Fixed frame of a geared robot joint, 1,500 a year. Measure z from the face against the robot's link, positive toward the output.

- Link: 65 mm bore; nine M4 screws on a 94 mm circle, the lead exit midway between two.
- Bearings: 45 x 58 x 7 at z 2.5 to 9.5; 45 x 55 x 6 at -16 to -10.
- Ring gear: 53.09 mm, z -7 to 1.5, four R1.7 keys on a 52.5 mm circle, the first 30 degrees from the lead exit.
- Stator: 58 mm bore, 81 mm outside, z -16 to -6.2; its winding reaches z -2.8.
- Rotor: an 87 mm drum spinning round the stator, up to z -6.2.
- Lead guide: 16.9 mm wide, out to radius 48.35, up to z -1.05.
- Cover: 98.85 mm lip, meeting at z -9; six M2.5 screws on 95 mm, also astride the exit.

Loads: 26.8 Nm from the ring, 1,300 N radially at z 11, 550 N axially. It reaches 80 °C and should be light.

Nearly everything here is concentric, so I turn it from 6061-T6 bar at both ends, mill the rest and anodise it black. One inner wall, 16 mm deep, does most of the work: the stator sits on its outside, and ring gear and rear bearing in its bore. It is 4 mm thick round most of the ring, 2.5 mm from the stator's shoulder back to the rear bearing and 1.5 mm round that bearing. Where the key grooves run on under the stator it is 1 mm, the thinnest place. The grooves have 0.02 mm of play and carry the 26.8 Nm, about 255 N each, so the torque doesn't depend on a press fit that loosens as the aluminium warms.

Each bearing's outer ring stands against a shoulder, one facing forward and one back, so the pair takes axial load both ways. The outer rim has an 88 mm bore, 0.5 mm clear of the drum. A pocket 17 mm wide leads the wires over it, under a 1 mm skin. Eight notches take metal from the flange where no screw stands.

The part in build123d (millimetres):

```python
"""Housing."""

import math
from build123d import *

OUTER_D = 100
LEAD_EXIT = -90  # direction of the lead pocket
BREAK = 0.3  # edge breaks and lead-ins
GLUE = 0.05  # play of a bonded seat
SNUG = 0.02  # play of a key, and of a bearing's outer ring that is set in retaining compound
OUTPUT_BEARING = (45, 58, 7)  # 6809-ZZ/C4: bore, outside, width
REAR_BEARING = (45, 55, 6)  # 6709-ZZ/C4
PITCH = {2: 0.4, 2.5: 0.45, 3: 0.5, 4: 0.7}  # ISO 261 coarse threads
RING_D = 53
KEYS, KEY_PCD, KEY_START = 4, 52.5, 30  # on the ring's rim; they run in the housing's grooves, and clock it before the press begins
KEY_R, KEY_ROOT_R = 1.7, 1.5
STATOR_D = 81
STATOR_BORE = 58
LAMINATION_T, LAMINATIONS = 0.35, 28  # stack height
STACK_H = LAMINATION_T * LAMINATIONS
BOSS_D, BOSS_H = 65, 9.5
LUG_H, SPIGOT_D, SPIGOT_H = 8, 98.8, 1
RIM_D, RIM_BORE, FLOOR_T = 92, 88, 2
RIM_H = LUG_H + SPIGOT_H
NOTCH_ANGLES = [LEAD_EXIT + side * a for a in (45, 75, 120, 165) for side in (1, -1)]
NOTCH_SPAN, NOTCH_FLARE, NOTCH_ROOT_R, LUG_CORNER_R = 20, 15, 3, 1
MOUNTS, MOUNT_PCD, MOUNT_M, MOUNT_SINK_D = 9, 94, 4, 4.4
MOUNT_START = LEAD_EXIT + 180 / MOUNTS
COVER_SCREWS = 6
COVER_PCD = 95
COVER_M = 2.5
COVER_SINK_D = 2.9
COVER_THREAD, COVER_DRILL = 5.5, 7  # depths
WALL_H = 16  # the inner wall carries the stator outside and the ring inside
STATOR_SHOULDER_D = 61
RING_SEAT, RING_LIP_D = 1.5, 51.5
BEARING_SEAT, BEARING_SHOULDER_D = BOSS_H - OUTPUT_BEARING[2], 55.5
POCKET_W, POCKET_FROM, POCKET_TO, POCKET_CORNER_R, POCKET_MOUTH_R, POCKET_SKIN = 17, 33, 48.4, 3, 1.5, 1
WINDOW_W, WINDOW_L, WINDOW_AT, WINDOW_CORNER_R = 7, 6, 44, 2
OUTPUT_SEAT_D = OUTPUT_BEARING[1] + SNUG
REAR_SEAT_D = REAR_BEARING[1] + SNUG
FOOT = (Align.CENTER, Align.CENTER, Align.MIN)


def polar(r, angle):
    return r * math.cos(math.radians(angle)), r * math.sin(math.radians(angle))


def half_section(*corners):
    """The sketch of a turned piece, from its corners: (diameter, z) or (diameter, z, chamfer)."""
    with BuildSketch(Plane.XZ) as section:
        Polygon(*[(d / 2, z) for d, z, *_ in corners], align=None)
        for d, z, size in (corner for corner in corners if len(corner) == 3):
            chamfer(section.vertices().sort_by_distance((d / 2, z, 0))[0], size)
    return section.sketch


def corners_at(sketch, d):
    """The corners of a sketch that lie on a circle about the axis."""
    return [v for v in sketch.vertices() if abs(math.hypot(v.X, v.Y) - d / 2) < 1e-3 and abs(v.Y) > 1e-3]


def lug_outline():
    """One wide lug over the leads, four middle ones and three narrow ones."""
    x, y = polar(OUTER_D / 2, NOTCH_SPAN / 2)
    dx, dy = polar(OUTER_D - RIM_D, NOTCH_SPAN / 2 + NOTCH_FLARE)
    with BuildSketch() as lugs:
        Circle(OUTER_D / 2)
        with Locations(*[Rot(0, 0, a) for a in NOTCH_ANGLES]):
            Polygon((x - dx, dy - y), (x + dx, -y - dy), (x + dx, y + dy), (x - dx, y - dy), align=None, mode=Mode.SUBTRACT)
        Circle(RIM_D / 2)
        fillet(corners_at(lugs, RIM_D), NOTCH_ROOT_R)
        fillet(corners_at(lugs, OUTER_D), LUG_CORNER_R)
    return lugs.sketch


def pocket_outline():
    """The leads' way over the rotor's rim."""
    with BuildSketch() as pocket:
        with Locations((0, -POCKET_FROM)):
            Rectangle(POCKET_W, POCKET_TO, align=(Align.CENTER, Align.MAX))
        Circle(POCKET_TO, mode=Mode.INTERSECT)
        fillet([v for v in pocket.vertices() if abs(v.X) > 1], POCKET_CORNER_R)
    return pocket.sketch


def room_outline():
    """The rotor's room and the lead pocket, with the pocket's mouth rounded."""
    with BuildSketch() as room:
        Circle(RIM_BORE / 2)
        add(pocket_outline())
        fillet(corners_at(room, RIM_BORE), POCKET_MOUTH_R)
    return room.sketch


def keyed_outline(d, play=0.0):
    """The ring gear's rim with its keys or, with play, its seat."""
    with BuildSketch() as outline:
        Circle(d / 2)
        with PolarLocations(KEY_PCD / 2, KEYS, KEY_START):
            Circle(KEY_R + play)
        fillet(corners_at(outline, d), KEY_ROOT_R - play)
    return outline.sketch


def window_outline():
    with BuildSketch() as window:
        with Locations((0, -WINDOW_AT)):
            RectangleRounded(WINDOW_W, WINDOW_L, WINDOW_CORNER_R)
    return window.sketch


rear_seat, stator_seat = REAR_BEARING[2] - WALL_H, STACK_H - WALL_H
with BuildPart() as housing:
    revolve(half_section(
        (OUTPUT_SEAT_D, BOSS_H, BREAK), (BOSS_D, BOSS_H, BREAK), (BOSS_D, 0), (OUTER_D, 0),
        (OUTER_D, -LUG_H), (SPIGOT_D, -LUG_H), (SPIGOT_D, -RIM_H, BREAK), (RIM_BORE, -RIM_H, BREAK),
        (RIM_BORE, -FLOOR_T), (STATOR_SHOULDER_D, -FLOOR_T), (STATOR_SHOULDER_D, stator_seat),
        (STATOR_BORE - GLUE, stator_seat), (STATOR_BORE - GLUE, -WALL_H, BREAK),
        (REAR_SEAT_D, -WALL_H, BREAK), (REAR_SEAT_D, rear_seat), (RING_D, rear_seat, BREAK),
        (RING_D, RING_SEAT), (RING_LIP_D, RING_SEAT), (RING_LIP_D, BEARING_SEAT - BREAK),
        (BEARING_SHOULDER_D, BEARING_SEAT - BREAK), (BEARING_SHOULDER_D, BEARING_SEAT),
        (OUTPUT_SEAT_D, BEARING_SEAT)), Axis.Z)
    extrude(lug_outline(), amount=WALL_H, both=True, mode=Mode.INTERSECT)
    with BuildSketch(Plane.XY.offset(-POCKET_SKIN)):
        add(pocket_outline())
    extrude(amount=-RIM_H, mode=Mode.SUBTRACT)
    with BuildSketch(Plane.XY.offset(-FLOOR_T)):
        add(room_outline())
        Circle(STATOR_D / 2, mode=Mode.SUBTRACT)
    extrude(amount=-RIM_H, mode=Mode.SUBTRACT)
    extrude(window_outline(), amount=-POCKET_SKIN, mode=Mode.SUBTRACT)
    chamfer([e for e in housing.edges().filter_by_position(Axis.Z, 0, 0) if e.position_at(0).length > BOSS_D / 2 + 1], BREAK)
    with PolarLocations(MOUNT_PCD / 2, MOUNTS, MOUNT_START):
        CounterSinkHole(MOUNT_M / 2, MOUNT_SINK_D / 2, RIM_H, 90)
    with Locations((0, 0, -RIM_H)), PolarLocations(MOUNT_PCD / 2, MOUNTS, MOUNT_START):
        Cone(MOUNT_SINK_D / 2, 0, MOUNT_SINK_D / 2, align=FOOT, mode=Mode.SUBTRACT)
    with Locations((0, 0, -RIM_H)), PolarLocations(COVER_PCD / 2, COVER_SCREWS):
        Cylinder(COVER_M / 2, COVER_THREAD, align=FOOT, mode=Mode.SUBTRACT)
        Cylinder((COVER_M - PITCH[COVER_M]) / 2, COVER_DRILL, align=FOOT, mode=Mode.SUBTRACT)
        Cone(COVER_SINK_D / 2, 0, COVER_SINK_D / 2, align=FOOT, mode=Mode.SUBTRACT)
    with BuildSketch(Plane.XY.offset(RING_SEAT)):
        add(keyed_outline(RING_D, SNUG))
    extrude(amount=-RING_SEAT - WALL_H, mode=Mode.SUBTRACT)

result = housing.part
```
